- Job: closes a service window in the welded base of a hardness tester. Fitters open it to reach couplings and a gearbox.
- Window: 260 x 120 mm with 20 mm corner radii, in a flat upright wall 25 mm thick.
- Datum: the window's centre. The wall has six M6 threads at x = -140, 0 and 140 mm, y = ±70 mm.
- Room: the wall's face is 182 mm high, with the window at mid-height. Nothing may stand out that catches clothing or a broom.
- Load: none but an occasional kick.
- Environment: forge shop, with scale and dust.
- Number: 20 a year.

The cover has to keep scale out, survive a kick and leave a smooth wall. A flat S235 plate does that, laser cut, countersunk in a jig and painted; 20 a year justify no press tool.

It measures 300 x 160 mm, a lap of 20 mm all round the window, and leaves 11 mm of wall above and below. The corners have a 10 mm radius.

Six countersunk M6 screws keep the heads flush. Each countersink is 13.4 mm wide and 3.4 mm deep, so a 3 mm sheet would be cut right through. At 6 mm there are 2.6 mm of full bore under it. The holes stand 10 mm from the edge, which leaves 3.3 mm beside each head. The plate weighs about 2.2 kg, so one hand holds it while the other starts the screws.

CAD program (build123d, mm):

```python
"""Service cover."""

import math
from collections import namedtuple
from functools import cache
from build123d import *

UP = (0, 0, 1)
DOWN = (0, 0, -1)
AHEAD = (1, 0, 0)
FAR = (0, 1, 0)
SIDES = (-1, 1)
CLEARANCE = {3: 3.4, 4: 4.5, 5: 5.5, 6: 6.6, 8: 9, 10: 11, 12: 13.5, 16: 17.5}
FLAT_HEAD = 2.24  # ISO 10642: head diameter over thread diameter
DRILL_POINT = 0.3  # height of a 118 degree point over its diameter
Bore = namedtuple("Bore", "kind at along d depth blind pitch head sunk", defaults=(False, 0, 0, 0))


def countersunk(size, depth, spots, along=DOWN):
    return [Bore("drill", spot, along, CLEARANCE[size], depth, head=FLAT_HEAD * size) for spot in spots]


def pilot(hole):
    """Diameter and full depth of the drill that makes this hole."""
    d = {"drill": hole.d, "ream": round(hole.d - 0.3, 1), "tap": math.ceil(round(10 * (hole.d - hole.pitch), 3)) / 10}[hole.kind]
    return d, hole.depth + hole.blind * (1.6 * hole.pitch or 0.5)


def at(x, y, z, up=UP, side=None):
    """A place whose own z points along up, and its own x along side."""
    return Plane((x, y, z), side or (FAR if abs(up[0]) > 0.5 else AHEAD), up).location


def drill(holes):
    """Cuts the listed holes into the part that is being built."""
    tools = []
    for hole in holes:
        r, (small, deep) = hole.d / 2, pilot(hole)
        mouth = [(hole.head / 2, 0), (hole.head / 2, hole.sunk), (r, hole.sunk)] if hole.sunk else [(hole.head / 2, 0), (r, hole.head / 2 - r)] if hole.head else [(r, 0)]
        end = [(small / 2, hole.depth), (small / 2, deep), (0, deep + DRILL_POINT * small)] if hole.blind else [(0, hole.depth)]
        section = Face(Wire.make_polygon([(x, 0, z) for x, z in [(0, 0), *mouth, (r, hole.depth), *end]]))
        tools.append(Solid.revolve(section, 360, Axis.Z).moved(at(*hole.at, hole.along)))
    add(tools, mode=Mode.SUBTRACT)


def row(pitch, count):
    return [(k - (count - 1) / 2) * pitch for k in range(count)]


HATCH_LAP = 20
HATCH_T = 6
SERVICE_WAY = (260, 120)
SERVICE_SPOTS = [(x, s * (SERVICE_WAY[1] + HATCH_LAP) / 2) for x in row((SERVICE_WAY[0] + HATCH_LAP) / 2, 3) for s in SIDES]
SERVICE_COVER_HOLES = countersunk(6, HATCH_T, [(x, y, HATCH_T) for x, y in SERVICE_SPOTS])


@cache
def make_service_cover():
    with BuildPart() as cover:
        with BuildSketch():
            RectangleRounded(*[size + 2 * HATCH_LAP for size in SERVICE_WAY], HATCH_LAP / 2)
        extrude(amount=HATCH_T)
        drill(SERVICE_COVER_HOLES)
    return cover.part


result = make_service_cover()
```
